To tension a belt, we slide its idler along a slotted steel shelf and lock it from above. Nobody can get a spanner underneath. Design what the screws grip below the shelf.

The shelf is 2 mm thick. Its two slots run parallel, 11.5 mm apart between centre lines, each 3.2 mm wide with 6 mm of travel. One takes the idler's M3 axle screw, which reaches 4 mm below the shelf. The other takes an M3 locking screw, which reaches 3 mm below. Both move together. The belt pulls the axle along the slots with about 30 N. Hoses pass a little over 4 mm under the shelf, so stay above them. Dry, indoors. One per machine, 2,000 a year.

Loose nuts would turn with their screws, and no tool can hold them. One strip with both threads can't turn, because the second screw in its own slot holds it. It also keeps the two screws 11.5 mm apart while they slide.

I cut it by laser from 2 mm galvanised steel and tap two M3 threads. Two millimetres gives four turns of thread. To hold 30 N by friction at 0.15, each screw needs 30 / (2 × 0.15) = 100 N of clamping, which is little for M3. The plate leaves over 2 mm to the hoses, and both screws pass right through it.

The strip is 20.5 x 6.4 mm with 1 mm corners. That leaves 3 mm of steel beyond each thread at the ends and 1.7 mm at the sides, and since it lies across both slots, it bears on the 8.3 mm of shelf between them and on 2.9 mm beyond each.

The model, in build123d:

```python
"""Idler nut plate."""

import math
from build123d import *

UP = (0, 0, 1)
RIGHT = (1, 0, 0)
REAR = (0, 1, 0)
SIDES = (-1, 1)
NUT_PLATE_T, IDLER_LOCK = 2, 11.5  # from the X idler to the second screw in its nut plate


def facing(x, y, z, way=UP):
    """The plane through a point that looks along way."""
    return Plane(origin=(x, y, z), x_dir=REAR if abs(way[0]) > 0.5 else RIGHT, z_dir=way)


def lean(height, draft):
    """How far a drafted wall leans over its height."""
    return height * math.tan(math.radians(draft))


def pad(plane, width, length, radius, height, draft=0, mode=Mode.ADD):
    """A rectangle with round corners, extruded from a plane with draft."""
    with BuildSketch(plane) as outline:
        RectangleRounded(width, length, radius) if radius else Rectangle(width, length)
    extrude(outline.sketch, amount=height, dir=plane.z_dir, taper=draft, mode=mode)


def post(plane, d, height, draft=0, mode=Mode.ADD):
    """A round boss on a plane, d across at its root."""
    low = (Align.CENTER, Align.CENTER, Align.MIN)
    with Locations(plane):
        Cone(d / 2, d / 2 - lean(height, draft), height, align=low, mode=mode) if draft else Cylinder(d / 2, height, align=low, mode=mode)


def bore(plane, d, depth):
    post(plane, d, depth, mode=Mode.SUBTRACT)


d = 3
pitch = IDLER_LOCK

with BuildPart() as plate:
    pad(Plane.XY, pitch + 3 * d, 2 * d + 0.4, 1, NUT_PLATE_T)
    for side in SIDES:
        bore(facing(side * pitch / 2, 0, 0), d, NUT_PLATE_T)

result = plate.part
```
